- The lower half of a model forge's hearth, 55 x 58 mm in plan, on a table automaton. It ties the hearth pan, legs and drive wheel together.
- Datum: the middle of its upper face, 75 mm above the stage; x across, y to the back.
- Pan: a flat-bottomed steel tray of the same plan lies on top.
- Legs: four 3.5 mm rods come up at x = ±23, y = ±24.5, and end against the pan.
- A 3 mm wire pipe comes up at x = -13.6, y = 3.
- Wheel bracket: a flat steel web, 18 wide and 10 high, fixes to the rear side, its middle 7 mm below the datum. The belt pulls down on the wheel with about 10 N, 20 mm behind that side.
- All joints are soft-soldered, then painted. 12 a year.

Seven other pieces are soldered to this one, so it needs flat faces and little heat capacity. I fold it from 0.8 mm DC01 as a shallow tray and use it upside down, with its floor against the pan's floor.

The walls are 13 mm high. After the bend, more than 11 mm of each stays flat, enough for the 10 mm web of the wheel bracket. The belt's 10 N at 20 mm is 0.2 N m, which puts under 1 MPa on that soldered face.

The leg holes are 3.6 mm and the pipe's is 3.1, close enough for solder to fill. The legs pass through the floor and butt on the pan, so the load goes straight down.

The leg holes come within about 1 mm of the bend lines. Cut in the flat, they would be pulled out of round by folding, so the holes are drilled last. The corners stay open, since the walls are short and nothing has to be held in.

The model, in CadQuery:

```python
"""Forge skirt. Its origin is the brief's datum, but it is drawn with its walls upward: in use it is turned over about x, so y and z here run opposite to the brief's."""

import cadquery as cq

TIN, TIN_BEND = 0.8, 0.8
PAN_W = 55
PAN_L = 58
SKIRT_H = 13
LEG_X = 23
LEG_Y = 24.5
LEG_D = 3.5
WHEEL_Y = 49
CHEEK_GAP = 21
CHEEK_T = 1.5
PIPE_D = 3
PIPE_R = 18

BEND_OUT = TIN + TIN_BEND
TRAY_FLAT = (PAN_W - 2 * BEND_OUT, PAN_L - 2 * BEND_OUT)
PIPE_X = -(CHEEK_GAP / 2 + CHEEK_T + PIPE_D / 2 + 0.05)
PIPE_Y = WHEEL_Y - 10 - 2 * PIPE_R


def channel(plane, width, length, height):
    """The flat with two opposite walls folded up through 90 degrees; width is over the walls."""
    outer, inner, flat = width / 2, width / 2 - TIN, width / 2 - BEND_OUT
    return (
        cq.Workplane(plane)
        .moveTo(-outer, height)
        .lineTo(-outer, BEND_OUT)
        .tangentArcPoint((-flat, 0), relative=False)
        .lineTo(flat, 0)
        .tangentArcPoint((outer, BEND_OUT), relative=False)
        .lineTo(outer, height)
        .lineTo(inner, height)
        .lineTo(inner, BEND_OUT)
        .tangentArcPoint((flat, TIN), relative=False)
        .lineTo(-flat, TIN)
        .tangentArcPoint((-inner, BEND_OUT), relative=False)
        .lineTo(-inner, height)
        .close()
        .extrude(length / 2, both=True)
    )


result = (
    channel("XZ", PAN_W, TRAY_FLAT[1], SKIRT_H)
    .union(channel("YZ", PAN_L, TRAY_FLAT[0], SKIRT_H))
    .copyWorkplane(cq.Workplane("XY", origin=(0, 0, TIN)))
    .pushPoints([(a * LEG_X, b * LEG_Y) for a in (-1, 1) for b in (-1, 1)])
    .hole(LEG_D + 0.1)
    .copyWorkplane(cq.Workplane("XY", origin=(0, 0, TIN)))
    .pushPoints([(PIPE_X, -PIPE_Y)])
    .hole(PIPE_D + 0.1)
)
```
